Sixty times a year we need the middle tube of a three-part telescopic camera mast. The tube rises 300 mm and must not turn. Heights count from its lower end in the lowered position. A lift carrier of 42.8 mm diameter sits inside that end, and a guide ring of 48.2 mm bore outside it; M5 screws join both through the tube at 15 mm, on opposite sides. The tube slides in a fixed bush of 48.4 mm bore from 495 to 525 mm, where a fixed screw with a 3.5 mm dog, at 509 mm, reaches in to 22.9 mm from the axis, 90° round from the carrier's screws. A wiper in the bush has a tongue that follows the dog's track. The tube's own mouth takes a bush of 42.8 mm, held by an M5 screw 12 mm below the rim and 45° round from the dog. A push of 90 N may act on the raised head, 1,301 mm up. The air is damp.

Bushes and carrier call for a tube of 48 mm outside and 43 inside. Cold-drawn 6063 comes at 48 × 2.5, true enough to slide as bought, so I saw it to length and anodise it against damp and wear.

It is 547 mm long. Lowered, it stands 22 mm above the fixed bush, which leaves the upper bush's M5 screw in the open, where a key reaches it. That thread is tapped straight into the wall.

The dog needs a track: a keyway 3.7 mm wide and 1.5 deep, which leaves 1 mm of wall. Its lower end centre lies at 206 mm, so at full lift 3 mm are still free and the dog never becomes the stop. At the top it is open, so the wiper's tongue can enter.

Bending is worst at the fixed bush, with the mast up: 90 × (1,301 − 525) = 70 N m. On a 3,865 mm³ section that is 18 MPa, and the keyway adds little.

Two 5.2 mm holes near the foot pass the carrier's screws.

The model, in FreeCAD:

```python
"""Middle tube. Its lower end stands at z = 262, so a height above that end is z - 262."""

import math
import FreeCAD as App
import Part
from FreeCAD import Vector

STROKE = 300
MIDDLE_D = 48
TUBE_WALL = 2.5
OUTER_Z = (236, 783)
MIDDLE_Z = (262, 809)
RING_L = 30
KEY_DROP = 12
PIN_HOLE = 5.2
KEYWAY_W, KEYWAY_DEPTH, KEYWAY_OVERRUN = 3.7, 1.5, 3  # for the 3.5 dog of an ISO 4028 M5
KEY_ANGLE = 90
RING_SCREW_ANGLES = (0, 180)
INNER_TURN = 45  # from the keyway round to the upper bush's screw


def polar(r, angle):
    return r * math.cos(math.radians(angle)), r * math.sin(math.radians(angle))


def post(d, z0, z1):
    """A cylinder along z."""
    return Part.makeCylinder(d / 2, z1 - z0, Vector(0, 0, z0))


MIDDLE_KEY_Z = MIDDLE_Z[1] - KEY_DROP


def radial(r, angle, z):
    """A point at radius r, and the way out from the axis there."""
    return Vector(*polar(r, angle), z), Vector(*polar(1, angle), 0)


def radial_holes(d, r, depth, z, angles):
    holes = []
    for angle in angles:
        point, out = radial(r - depth, angle, z)
        holes.append(Part.makeCylinder(d / 2, 2 * depth, point, out))  # runs out past the surface
    return holes


def keyway_ends(mouth, top):
    """It outruns the stroke, so that the lift's own stops end the travel, and not the dog; at the tube's top it is open, for the wiper's tongue."""
    return mouth - KEY_DROP - STROKE - KEYWAY_OVERRUN, top + KEYWAY_W


MIDDLE_KEYWAY = keyway_ends(OUTER_Z[1], MIDDLE_Z[1])


def keyway(d, ends, width=KEYWAY_W, depth=KEYWAY_DEPTH):
    y = d / 2 - depth
    z0, z1 = ends
    low_left, low_right = Vector(-width / 2, y, z0), Vector(width / 2, y, z0)
    top_left, top_right = Vector(-width / 2, y, z1), Vector(width / 2, y, z1)
    slot = Part.Wire([
        Part.Arc(low_left, Vector(0, y, z0 - width / 2), low_right).toShape(),
        Part.LineSegment(low_right, top_right).toShape(),
        Part.LineSegment(top_right, top_left).toShape(),
        Part.LineSegment(top_left, low_left).toShape(),
    ])
    return Part.Face(slot).extrude(Vector(0, 2 * depth, 0))


tube = post(MIDDLE_D, *MIDDLE_Z)
tube = tube.cut(post(MIDDLE_D - 2 * TUBE_WALL, *MIDDLE_Z))
tube = tube.cut(keyway(MIDDLE_D, MIDDLE_KEYWAY))
tube = tube.cut(radial_holes(PIN_HOLE, MIDDLE_D / 2, 5, MIDDLE_Z[0] + RING_L / 2, RING_SCREW_ANGLES))
tube = tube.cut(radial_holes(5, MIDDLE_D / 2, 5, MIDDLE_KEY_Z, [KEY_ANGLE + INNER_TURN]))

result = tube.removeSplitter()
Part.show(result)
```
